- Joins a small camera to the servo that tilts it ±90°, behind a clear dome.
- Datum: the servo's shaft is z, with z = 0 under its mounting ears; x points along the camera's view.
- Servo horn: top face at z = 13.8, 2.5 mm thick; a 7 mm hub, and an arm 4.5 mm wide reaching 11.3 mm toward −x. An M2 screw enters the shaft from above.
- Camera: a 32 x 32 mm board with holes at 28 x 28 mm for 2 x 6.5 mm tapping screws. Its lens stands 14.5 mm ahead of the board's back. Its centre must lie at z = −1.
- Inside the sweep, the servo's mount reaches 12 mm from the shaft, and the corners of the servo's ears 12.5 mm.
- Dome: inner radius 41 mm, centred on the shaft's line.
- Torque: 0.18 N m when stalled. Dry.
- 200 a year.

The camera has to swing between the servo's mount and the dome. The back of its plate lies 14.5 mm from the shaft, 2.5 mm outside the mount's reach and 2 mm outside the ears'. The board sits at 19.5 mm, which puts the lens front at 34 mm and leaves about 6 mm to the dome.

A 4.5 mm arm lies over the servo horn. A pocket in its underside follows the horn with 0.2 mm play, so the horn's shape carries the torque and the M2 screw only holds the arm down.

The plate is 34 mm square and 2.5 mm thick. Four posts lift the board 2.5 mm off it, which leaves room for solder joints. Their 1.6 mm holes run on through the plate, giving the screws 5 mm to bite.

Pocket, arm and posts face different ways. Printing in PA12 makes them in one piece, without tools, for 200 a year.

The part in FreeCAD (millimetres):

```python
"""Camera cradle. In the servo's coordinates: an arm with a pocket for the horn, and a plate that looks along +X."""

import math

import FreeCAD as App
import Part
from FreeCAD import Vector

CLEAR = {2: 2.4, 2.5: 2.9, 3: 3.4, 4: 4.5}
SERVO_X = 1
SERVO_TOP = 13.8
HORN = (7, 9, 4.5, 2.5)  # hub, length, width, thickness
CAMERA, CAMERA_HOLES, CAMERA_SEAT, CRADLE_BACK, CRADLE_T = 32, 28, 19.5, 14.5, 2.5
QUARTERS = [(1, -1), (-1, -1), (1, 1), (-1, 1)]


def horn(play=0):
    """The arm that is sold with the servo, splined onto its shaft."""
    hub, length, width, thick = HORN
    r = hub / 2 + play
    w = width / 2 + play
    x = -math.sqrt(r**2 - w**2)
    z = SERVO_TOP - thick
    profile = Part.Wire([
        Part.Arc(Vector(x, -w, z), Vector(r, 0, z), Vector(x, w, z)).toShape(),
        Part.LineSegment(Vector(x, w, z), Vector(-length, w, z)).toShape(),
        Part.Arc(Vector(-length, w, z), Vector(-length - w, 0, z), Vector(-length, -w, z)).toShape(),
        Part.LineSegment(Vector(-length, -w, z), Vector(x, -w, z)).toShape(),
    ])
    return Part.Face(profile).extrude(Vector(0, 0, thick))


CAMERA_SCREWS = [(sy * CAMERA_HOLES / 2, sz * CAMERA_HOLES / 2 - SERVO_X) for sy, sz in QUARTERS]
CRADLE_ARM = (SERVO_TOP - HORN[3], SERVO_TOP + 2)

pocket = horn(0.2)

corners = [(-14, -4.5), (CRADLE_BACK + 1, -9), (CRADLE_BACK + 1, 9), (-14, 4.5), (-14, -4.5)]
outline = Part.makePolygon([Vector(x, y, CRADLE_ARM[0]) for x, y in corners])
arm = Part.Face(outline).extrude(Vector(0, 0, CRADLE_ARM[1] - CRADLE_ARM[0]))
arm = arm.makeFillet(4, [e for e in arm.Edges if e.BoundBox.XMax < -13 and e.BoundBox.ZLength > 1])

side = CAMERA + 2
plate = Part.makeBox(CRADLE_T, side, side, Vector(CRADLE_BACK, -side / 2, -side / 2 - SERVO_X))
plate = plate.makeFillet(3, [e for e in plate.Edges if e.BoundBox.XLength > 1])

posts, bores = [], []
for y, z in CAMERA_SCREWS:
    base = Vector(CRADLE_BACK, y, z)
    posts.append(Part.makeCylinder(2.4, CAMERA_SEAT - CRADLE_BACK, base, Vector(1, 0, 0)))
    bores.append(Part.makeCylinder(1.6 / 2, CAMERA_SEAT - CRADLE_BACK, base, Vector(1, 0, 0)))

screw = Part.makeCylinder(CLEAR[2] / 2, 3, Vector(0, 0, SERVO_TOP))

cradle = arm.fuse([plate] + posts).removeSplitter()
cradle = cradle.cut(bores + [pocket, screw]).removeSplitter()

result = cradle
Part.show(result)
```
